A newborn's upper arm, 35 mm thick, lies in a half shell that is open on one side. This piece closes the opening together with a shorter flap from the opposite rim.

Measured from the arm's axis:
- The shell's outer radius is 22 mm and its wall 2.5 mm.
- Each rim has a bar 4.2 mm wide, behind a slot of 16.5 x 2.2 mm.
- The flap is 15 mm wide and comes down on this piece. Its free end lies 106° round from its own bar, which is 74° from this piece's bar.

Requirements:
- Stay on the shell for good, and open and close daily.
- Hold a 10 N snag. Worn hook-and-loop holds 0.05 N/mm² in shear.
- Put only a soft face to the skin.
- 200 a year.

The opening must close round a thin arm and never shed a loose piece. I cut a length of self-gripping tape, 15 mm wide and 0.8 mm thick, which leaves 1.5 mm of play in the slot.

About 91 mm is needed. The tape runs 190° round the arm, so its free end tucks just inside the far rim and no edge meets the skin at the opening. The other end goes out through the slot, back over the bar and down onto the tape, where it is sewn.

The sewn lap ends 68° from the bar, 6° short of the flap's tip. The flap therefore lies flat on a single layer. It can grip 34 x 15 mm, which at 0.05 N/mm² holds 25 N against the 10 N snag.

The model, in CadQuery:

```python
"""Upper arm strap."""

import math
import cadquery as cq

WALL = 2.5
OPEN_Y = 3
UPPER_R = 22
STRAP_W = 15
STRAP_T = 0.8
NAP = 0.4
STRAP_RUN = (68, 190)


def polar(radius, angle, center=(0, 0)):
    a = math.radians(angle)
    return center[0] + radius * math.cos(a), center[1] + radius * math.sin(a)


def strap_side(radius, run, offset):
    """Round the arm, out through a slot, back over the bar and down onto itself, where it is sewn. It lies beneath its flap. offset: from the middle of the tape to this side of it."""
    fold, bar, layer = (WALL + STRAP_T) / 2, (radius - WALL / 2, OPEN_Y - WALL / 2), STRAP_T + NAP
    landing = math.degrees(math.atan2(bar[1], bar[0]) + math.acos((bar[0] - 2 * fold) / math.hypot(*bar)))
    inner, outer = bar[0] - fold - layer, bar[0] + fold
    lap = inner + layer + offset
    points = [
        polar(inner - offset, run[1]),
        polar(inner - offset, run[1] / 2),
        (inner - offset, 0),
        ((inner + outer) / 2, -(outer - inner) / 2 - offset),
        (outer + offset, 0),
        (outer + offset, bar[1]),
        polar(fold + offset, landing / 2, bar),
        polar(fold + offset, landing, bar),
        polar(lap, landing),
        polar(lap, (landing + run[0]) / 2),
        polar(lap, run[0]),
    ]
    return [(-x, y) for x, y in points]


run = STRAP_RUN

a = strap_side(UPPER_R, run, STRAP_T / 2)
b = strap_side(UPPER_R, run, -STRAP_T / 2)

tape = (
    cq.Workplane("XY")
    .moveTo(*a[0])
    .threePointArc(a[1], a[2])
    .threePointArc(a[3], a[4])
    .lineTo(*a[5])
    .threePointArc(a[6], a[7])
    .lineTo(*a[8])
    .threePointArc(a[9], a[10])
    .lineTo(*b[10])
    .threePointArc(b[9], b[8])
    .lineTo(*b[7])
    .threePointArc(b[6], b[5])
    .lineTo(*b[4])
    .threePointArc(b[3], b[2])
    .threePointArc(b[1], b[0])
    .close()
    .extrude(STRAP_W / 2, both=True)
)

result = tape
```
